An operator lowers a 20 kg film roll over an upright spindle. This hub meets the roll's core first, then centres it and turns with it.

- Datum: the top end of a tube, 47.6 mm bore, that carries the hub and turns with it. The tube is 50.8 mm across outside and has a 4.5 mm hole for an M4 x 12 button-head screw 9 mm below its end.
- The steel spindle is 25.4 mm across, stands still, and ends 36 mm above the datum under a fixed washer 40 mm wide. The hub must not rub on the washer.
- Core bore: 76.2 mm.
- Speed: up to 340 rpm on a nearly empty core. The roll's weight is carried elsewhere.
- No lubricant, since it would soil the film. Indoors. 300 a year.

The hub is a dry bearing as well as a centring piece, so I turn it from acetal, which slides on steel without oil. At 340 rpm a 25.4 mm spindle gives 0.45 m/s, with little load. The bore is 25.8 mm and runs the full 53 mm of the hub.

A spigot of 47.2 mm, 18 mm long, fits the tube, with an M4 thread in its side 9 mm below the shoulder. The thread opens into the bore. Tightening draws the spigot against the tube's 1.6 mm wall, and the 12 mm screw then ends 0.3 mm short of the bore; a longer one would rub on the spindle. Above the spigot the hub is 75.2 mm across, 1 mm under the core, so cores go on easily but don't wander. This part is 35 mm tall and stops 1 mm below the washer.

Its edges have 6 mm chamfers. The upper one guides a heavy roll that comes down off centre; the lower one keeps the core from hanging up when it is lifted off.

The model, in FreeCAD:

```python
"""Upper adapter. Z runs up the spindle's axis; the tube's top end, the datum, lies at Z = 1425."""

import FreeCAD as App
import Part
from FreeCAD import Vector


def drill(shape, spot, way, diameter, reach=15):
    return shape.cut(Part.makeCylinder(diameter / 2, 2 * reach, spot - way * reach, way))


def spin(profile):
    """Revolves corners (radius, z) about Z."""
    points = [Vector(r, 0, z) for r, z in profile]
    face = Part.Face(Part.makePolygon(points + points[:1]))
    return face.revolve(Vector(0, 0, 0), Vector(0, 0, 1), 360)


AFT = Vector(1, 0, 0)
CORE_D = 76.2
TUBE_D = 50.8
TUBE_WALL = 1.6
TUBE_BORE = TUBE_D - 2 * TUBE_WALL
SPINDLE_D, SPINDLE_TOP, SPOOL_Z = 25.4, 1461, (1020, 1425)
SPIGOT = TUBE_BORE - 0.4, 18
SPOOL_SCREWS = [Vector(TUBE_D / 2, 0, z) for z in (SPOOL_Z[0] + SPIGOT[1] / 2, SPOOL_Z[1] - SPIGOT[1] / 2)]

spigot_r = SPIGOT[0] / 2
core_r = (CORE_D - 1) / 2
bore_r = (SPINDLE_D + 0.4) / 2
bottom, shoulder, top = SPOOL_Z[1] - SPIGOT[1], SPOOL_Z[1], SPINDLE_TOP - 1
lead, bevel = 0.5, 6

adapter = spin([
    (bore_r + lead, bottom),
    (spigot_r - lead, bottom),
    (spigot_r, bottom + lead),
    (spigot_r, shoulder),
    (core_r - bevel, shoulder),
    (core_r, shoulder + bevel),
    (core_r, top - bevel),
    (core_r - bevel, top),
    (bore_r + lead, top),
    (bore_r, top - lead),
    (bore_r, bottom + lead),
])
adapter = drill(adapter, SPOOL_SCREWS[1], AFT, 4)

result = adapter
Part.show(result)
```
